Below each of a generator set's four side doors, two hinged on the left and two on the right, a threshold 900 mm long and 110 mm high closes the wall; 600 are needed a year. From the lower end corner of its outside face, M8 screws hold it to the base at 120 and 780 mm along and to its neighbours at both ends, 55 mm up, all 27 mm behind the face; the door's seal presses on a face 48 mm in, from 8 to 22 mm above the threshold's top. A flat stay, 30 mm wide and 4 mm thick, holds the door open in a 12 m/s wind with about 340 N: it turns on an 8 mm rivet 66 mm in and 225 mm from the hinge end, and must lie along the threshold when folded away, in reach from outside.

The threshold has to keep rain out, seat a seal and carry the door's stay. One profile of 2 mm DC01, laser cut and folded, is to do all three.

Its outside is a shallow tray with 44 mm flanges for the M8 screws. Behind the top the sheet rises by 25 mm, 48 mm in from the face. That step is the seal's seat, and a dam against water that runs in under the door. If the top and the step stopped 5 mm short of both neighbours, as the bottom flange does, rain that runs down beside the door would fall through there, outside the seal. From 5 mm behind the face inward, both therefore run on to 0.5 mm from the neighbours. That alone doesn't close the dam: the neighbours' flanges end 4 to 5 mm in front of the step, and the seal's seats on them begin 1 mm above it. Once the threshold is screwed in place, non-sag polyurethane sealant closes these gaps, the 0.5 mm joints and the 5 mm notches at the face's upper corners. It is wiped flush where the seal crosses it.

From the step a ledge leads inward to 81 mm, and the folded stay lies on it over its full 30 mm width. A tab 50 mm long in the middle stands 10 mm above the ledge and 3 mm behind the stay, so the stay cannot slide off into the machine. At the 8.2 mm rivet hole the wind's pull gives 340 / (8 × 2) = 21 MPa of bearing pressure.

There is a rivet hole 225 mm from each end, and all other holes are symmetrical too. One piece therefore fits doors of both hands.

The part in OpenSCAD (millimetres):

```openscad
// Sill.

$fn = 96;

WALL_H = 1940;
CLEAR_M8 = 9;  // clearance hole for the thread
SHEET = 2;
RELIEF = 5;
END_GAP = 0.5;  // from the top and the step to the neighbours, closed with sealant
FLANGE = 44;
BOLT_LINE = 27;
REBATE = 48;  // the step that a door shuts on
LIP = 25;
REAR_W = 760;
DOOR_W = 900;
SILL_H = 110;
NOTCH_BOLT_Z = WALL_H - 24;
JAMB_BOLT_Z = [55, 1670, NOTCH_BOLT_Z];
REAR_FLOOR_BOLT_X = [100];  // wall and floor
PLENUM_FLOOR_BOLT_X = [3800, 4220];
FLOOR_RAIL_BOLT_X = [350, 3420];  // floor, wall and rail
RAIL_BOLT_X = [660, 880, 1540, 2030, 2690, 2960, 3210];  // wall and rail
POST_T = 4;
STAY_W = 30;
STAY_RIVET_D = 8;
STAY_PIVOT = [225, 66];
eps = 0.01;

function both(half, middle = 0) = [middle - half, middle + half];
function inset(span, by) = [span[0] + by, span[1] - by];
function grid(us, vs) = [for (u = us, v = vs) [u, v]];

// Those of the values that fall on a piece, measured from its start.
function within(values, start, size) =
    [for (v = values) if (start < v && v < start + size) v - start];

// The arc that rounds a square corner p, from direction a to direction b.
function bend(p, a, b, r) =
    [for (i = [0 : $fn / 4])
        let (angle = i * 360 / $fn)
        p + r * (b - a + a * sin(angle) - b * cos(angle))];

// Extrudes a section along an axis; across X, the section lies in Y and Z.
module pull(axis, span) {
    if (axis == "X")
        translate([span[0], 0, 0]) rotate([90, 0, 90])
            linear_extrude(span[1] - span[0]) children();
    else
        translate([0, 0, span[0]])
            linear_extrude(span[1] - span[0]) children();
}

module holes(axis, span, d, centres) {
    pull(axis, inset(span, -eps))
        for (c = centres) translate(c) circle(d = d);
}

// The section of folded sheet, with square bends. The path is the face that is
// outside at the first bend (inside, with flip); the inner radius is t.
module folded(path, t = SHEET, flip = false) {
    last = len(path) - 1;
    legs = [for (i = [0 : last - 1]) (path[i + 1] - path[i]) / norm(path[i + 1] - path[i])];
    side = (cross(legs[0], legs[1]) > 0) != flip ? 1 : -1;
    normals = [for (leg = legs) side * [-leg[1], leg[0]]];
    turns = [for (i = [1 : last - 1]) side * cross(legs[i - 1], legs[i])];
    face = [
        path[0],
        for (i = [1 : last - 1])
            each bend(path[i], legs[i - 1], legs[i], turns[i - 1] > 0 ? 2 * t : t),
        path[last]
    ];
    back = [
        path[0] + t * normals[0],
        for (i = [1 : last - 1])
            each bend(path[i] + t * (normals[i - 1] + normals[i]),
                      legs[i - 1], legs[i], turns[i - 1] < 0 ? 2 * t : t),
        path[last] + t * normals[last - 1]
    ];
    polygon(concat(face, [for (i = [len(back) - 1 : -1 : 0]) back[i]]));
}

module fold(axis, span, path, flip = false) {
    pull(axis, span) folded(path, flip = flip);
}

DECK_BOLT_X = concat(REAR_FLOOR_BOLT_X, FLOOR_RAIL_BOLT_X, RAIL_BOLT_X, PLENUM_FLOOR_BOLT_X);
SKIN = [0, SHEET];

module wall_tray(width, height) {
    fold("Z", inset([0, height], RELIEF), [[0, FLANGE], [0, 0], [width, 0], [width, FLANGE]]);
    fold("X", inset([0, width], RELIEF), [[FLANGE, 0], [0, 0], [0, height], [FLANGE, height]]);
}

module deck_holes(start, width) {
    holes("Z", SKIN, CLEAR_M8, grid(within(DECK_BOLT_X, start, width), [BOLT_LINE]));
}

module seam_holes(x, heights) {
    holes("X", both(POST_T, x), CLEAR_M8, grid([BOLT_LINE], heights));
}

LEDGE_Y = STAY_PIVOT[1] + STAY_W / 2;
LEDGE_Z = SILL_H + LIP;
STAY_HOLE = STAY_RIVET_D + 0.2;

ledge = [LEDGE_Z - SHEET, LEDGE_Z];
stop = LEDGE_Y + RELIEF;

difference() {
    union() {
        wall_tray(DOOR_W, SILL_H);
        // The dam: it takes the top along, past the tray's corner notches.
        fold("X", inset([0, DOOR_W], END_GAP),
             [[RELIEF, SILL_H], [REBATE, SILL_H], [REBATE, LEDGE_Z], [LEDGE_Y, LEDGE_Z]], flip = true);
        fold("X", both(LIP, DOOR_W / 2),
             [[STAY_PIVOT[1], ledge[0]], [stop, ledge[0]], [stop, LEDGE_Z + 10]]);  // stops the stay
    }
    holes("Z", ledge, STAY_HOLE, grid(inset([0, DOOR_W], STAY_PIVOT[0]), [STAY_PIVOT[1]]));
    deck_holes(REAR_W, DOOR_W);
    for (x = [0, DOOR_W])
        seam_holes(x, within(JAMB_BOLT_Z, 0, SILL_H));
}
```
